- End segment of a robot's finger. It turns on a pin and is pulled closed by a thin link as the finger bends.
- Datum: the pin's centre; z back up the finger, −x toward the palm, y across.
- The segment before it is 16 mm wide, with a slot of 10.8 mm and a round end of 7.5 mm radius. Its 2.5 mm pin is fixed in both sides of the slot.
- The link is 1.5 mm thick and runs in the slot at y = 3.5 to 5. Its eye turns on a 2.5 mm knurled pin at x = −4.5, z = −4.
- A rubber pad of 29 × 11 × 2 mm is bonded on the gripping side, centred at z = −27.5.
- Fingers stand 18.5 mm apart at their knuckles, 36 mm back from the pin, and fan out by 3° from one to the next. Fully closed, the tip points back toward the wrist. It ends 44 mm from the pin.
- Load: a quarter of 7.5 kg hooked on the pad, 18 N.
- 400 a year.

18 N on the pad pulls hard on the link, because its lever is only about 3.3 mm with the finger straight: 18 × 27.5 / 3.3 = 150 N. Over a 2.5 mm pin in about 8 mm of plastic that is 7 to 8 MPa on average, but several times as much at the edge beside the link, so this joint has to be tested. Printed PA12 gives the rounded shape without a mould.

The root is a tongue from y = −5.1 to 3. It fills most of the slot and leaves the rest to the link. The hinge hole is 2.8 mm, so the tip turns on the fixed pin; the link's hole is 2.45 mm, so its knurled pin is pressed in and stays.

The body is 15 mm wide, which leaves about 6 mm to the next fingertip with the fingers straight. Fully closed, the fan runs inward and leaves 18.5 − 1.1 − 15 = 2.4 mm, which still clears. The body starts 9.5 mm from the pin, 2 mm clear of the round end at every angle. A flat at x = −5.2 takes the pad, whose face then lies almost level with the rest of the tip.

CAD program (FreeCAD, mm):

```python
"""Fingertip."""

import math
import FreeCAD as App
import Part
from FreeCAD import Vector

Y = Vector(0, 1, 0)


def section(z, x0, x1, y0, y1, fullness):
    """One closed, smooth outline across Z."""
    points = []
    for k in range(24):
        c, s = math.cos(math.radians(15 * k + 7.5)), math.sin(math.radians(15 * k + 7.5))
        c, s = (math.copysign(abs(v) ** (2 / fullness) ** 0.35, v) for v in (c, s))
        reach = (abs(c) ** fullness + abs(s) ** fullness) ** (-1 / fullness)
        points.append(Vector((x0 + x1 + (x1 - x0) * c * reach) / 2, (y0 + y1 + (y1 - y0) * s * reach) / 2, z))
    return ring(points)


def ring(points):
    curve = Part.BSplineCurve()
    curve.interpolate(Points=points, PeriodicFlag=True, Parameters=[float(k) for k in range(len(points) + 1)])
    return Part.Wire([curve.toShape()])


def even(rows, count):
    """Rows at even steps, on curves that pass through the given ones and never overshoot them."""
    steps = [math.hypot(b[0] - a[0], max(abs(v - u) for u, v in zip(a[1:5], b[1:5]))) for a, b in zip(rows, rows[1:])]
    rates = [[(v - u) / h for u, v in zip(a, b)] for a, b, h in zip(rows, rows[1:], steps)]
    slopes = [rates[0], *([2 * p * q / (p + q) if p * q > 0 else 0 for p, q in zip(a, b)] for a, b in zip(rates, rates[1:])), rates[-1]]
    out = []
    for i in range(count):
        s, k = i * sum(steps) / (count - 1), 0
        while k < len(steps) - 1 and s > steps[k]:
            s, k = s - steps[k], k + 1
        t, h = s / steps[k], steps[k]
        out.append([(1 + 2 * t) * (1 - t) ** 2 * a + t * (1 - t) ** 2 * h * p + t * t * (3 - 2 * t) * b + t * t * (t - 1) * h * q for a, b, p, q in zip(rows[k], rows[k + 1], slopes[k], slopes[k + 1])])
    return out


def sculpt(rows):
    """A smooth solid through rows."""
    count = min(2 * len(rows) + 2, 22)
    return Part.makeLoft([section(*row) for row in even(rows, count)], True, False, False, 8)


FINGERTIP = 44
FINGER_SLOT = 10.8
LINK_TIP = (-4.5, -4)
TIP_ROWS = [(-FINGERTIP, -4, 0, -2.5, 2.5, 2), (3 - FINGERTIP, -6.5, 2.5, -5.5, 5.5, 2.3), (12 - FINGERTIP, -7.5, 5, -7, 7, 2.6), (-20, -7, 7, -7.5, 7.5, 3), (-9.5, -6.5, 7.5, -7.5, 7.5, 3.5)]
TIP_PAD = (29, 11, 5)
TIP_PAD_AT = Vector(-5.2, 0, -27.5)


def knuckle(low, high):
    """The lug round both pins, between these limits along Y."""
    def at(u, v, radius, angle):
        return Vector(u + radius * math.cos(angle), low, v + radius * math.sin(angle))

    # where the straight sides touch the two rounds
    upper = 2 * math.pi + math.atan2(LINK_TIP[1], LINK_TIP[0]) - math.acos((5 - 3.1) / math.hypot(*LINK_TIP))
    lower = 1.5 * math.pi - math.acos(3.1 / (LINK_TIP[1] + 11))
    a, b, c = (at(0, 0, 5, angle) for angle in (0, upper / 2, upper))
    d, e, f = (at(*LINK_TIP, 3.1, angle) for angle in (upper, (upper + lower) / 2, lower))
    g, h = Vector(-4.5, low, -11), Vector(5, low, -11)
    outline = Part.Wire([
        Part.Arc(a, b, c).toShape(),
        Part.LineSegment(c, d).toShape(),
        Part.Arc(d, e, f).toShape(),
        Part.LineSegment(f, g).toShape(),
        Part.LineSegment(g, h).toShape(),
        Part.LineSegment(h, a).toShape(),
    ])
    return Part.Face(outline).extrude(Y * (high - low))


tip = sculpt(TIP_ROWS)
tip = tip.cut(Part.makeBox(5, 20, TIP_PAD[0] / 2 + 20.5, TIP_PAD_AT + Vector(-5, -10, -20)))
tip = tip.fuse(knuckle(-FINGER_SLOT / 2 + 0.3, 3)).removeSplitter()
tip = tip.cut(Part.makeCylinder(2.8 / 2, 18, Vector(0, -9, 0), Y))
tip = tip.cut(Part.makeCylinder(2.45 / 2, 18, Vector(LINK_TIP[0], -9, LINK_TIP[1]), Y))

result = tip
Part.show(result)
```
